A vertical thruster of a small ROV hangs beside an 8 mm plastic side plate, with its axis 57 mm from the plate's inner face, and this part joins the two. Heights count from the thruster's middle: its foot is 28 mm square with four M3 threads on a 19 mm square, and its face stands 7 mm off the plate and 1.5 mm proud of the thruster's round duct; the plate offers two 5.5 mm holes at 40 mm height, 10 mm to each side, and between them an upright slot 6 mm wide from 8 to 80 mm. Below -18 mm the plate is cut away. Thrust is up to 33 N, up or down, in fresh water. Four a year; the thruster must stand upright within a degree.

With only 7 mm between foot and plate, the bracket is a flat slab, 8 mm thick, 34 mm wide and 73 mm tall. The foot sits in a 1 mm deep recess, which keeps it square once it is pushed against one side. Its M3 screws go in from the plate's side before the bracket is mounted, and their heads sink 3 mm, so the back lies flat on the plate.

The plate's bolts go into M5 heat-set inserts, so they are tightened from outside with no nut to hold. Loose 5.5 mm holes 20 mm apart would let the bracket lean 1.4°. A tongue 5.7 mm wide and 40 mm long enters the slot and cuts that to about 0.5°. The foot has 0.3 mm of play in its recess and could turn another 0.8°, which makes 1.3° and is too much. So it must be held against one upright side of the recess while its M3 screws are tightened; that leaves the 0.5°.

A thrust of 33 N at 57 mm makes 1.9 N m. The bolts lie 16 mm from the top edge and take 60 N each at worst. Sintered PA12 forms recess, tongue and holes in one piece.

The part in CadQuery (millimetres):

```python
"""Lift bracket. z = 0 lies on the side plate, y is up; the tongue keys it in the plate's upright slot."""

import cadquery as cq

HALF = 177  # from the centre line to the inner face of a side plate
KEY_SLOT_W = 6
M3_CLEAR = 3.4
M5_INSERT_HOLE = 6.4  # for the usual heat-set insert, 7.1 over its knurl
LEAD_IN = 0.4
LIFT_Y = 120
PRINT_PLAY = 0.3
FOOT_X, FOOT_W, FOOT_PITCH = 50, 28, 19  # the usual thruster foot, four M3 on a 19 mm square
HEAD_BORE = 6.2
BRACKET_W, BRACKET_LIP, BRACKET_FLOOR = 34, 1, 4
LIFT_BOLT_UP, LIFT_TOP, KEY_BOLT_PITCH, TONGUE_H = 40, 56, 20, 4  # the first two are heights from the thruster's middle; the tongue stands 4 out of the slab

LIFT_BOLTS = [(a * KEY_BOLT_PITCH / 2, LIFT_BOLT_UP) for a in (1, -1)]


def foot_seat(face, reach):
    """What a thruster's foot and its four screws take out of a bracket; face is the foot's, z toward the bracket."""
    seat = (
        face.rect(FOOT_W + PRINT_PLAY, FOOT_W + PRINT_PLAY)
        .extrude(-2 * BRACKET_LIP)
        .edges("|Z")
        .fillet(3)
    )
    screws = face.rarray(FOOT_PITCH, FOOT_PITCH, 2, 2).circle(M3_CLEAR / 2).extrude(BRACKET_FLOOR)
    heads = (
        face.workplane(offset=BRACKET_FLOOR)
        .rarray(FOOT_PITCH, FOOT_PITCH, 2, 2)
        .circle(HEAD_BORE / 2)
        .extrude(reach)
    )
    return seat.union(screws).union(heads)


foot = LIFT_Y + FOOT_X - HALF

tongue = (
    cq.Workplane("XY")
    .center(0, LIFT_BOLT_UP - 8)
    .slot2D(LIFT_BOLT_UP, KEY_SLOT_W - PRINT_PLAY, 90)
    .extrude(TONGUE_H)
    .faces(">Z")
    .chamfer(LEAD_IN)
)

bracket = (
    cq.Workplane("XY", origin=(0, -BRACKET_W / 2, foot - BRACKET_LIP))
    .box(BRACKET_W, LIFT_TOP + BRACKET_W / 2, BRACKET_LIP - foot, centered=(True, False, False))
    .edges("|Z")
    .fillet(4)
    .faces(">Z")
    .workplane(origin=(0, 0, 0))
    .pushPoints(LIFT_BOLTS)
    .hole(M5_INSERT_HOLE)
    .union(tongue)
    .cut(foot_seat(cq.Workplane("XY").workplane(offset=foot), 10))
)

result = bracket
```
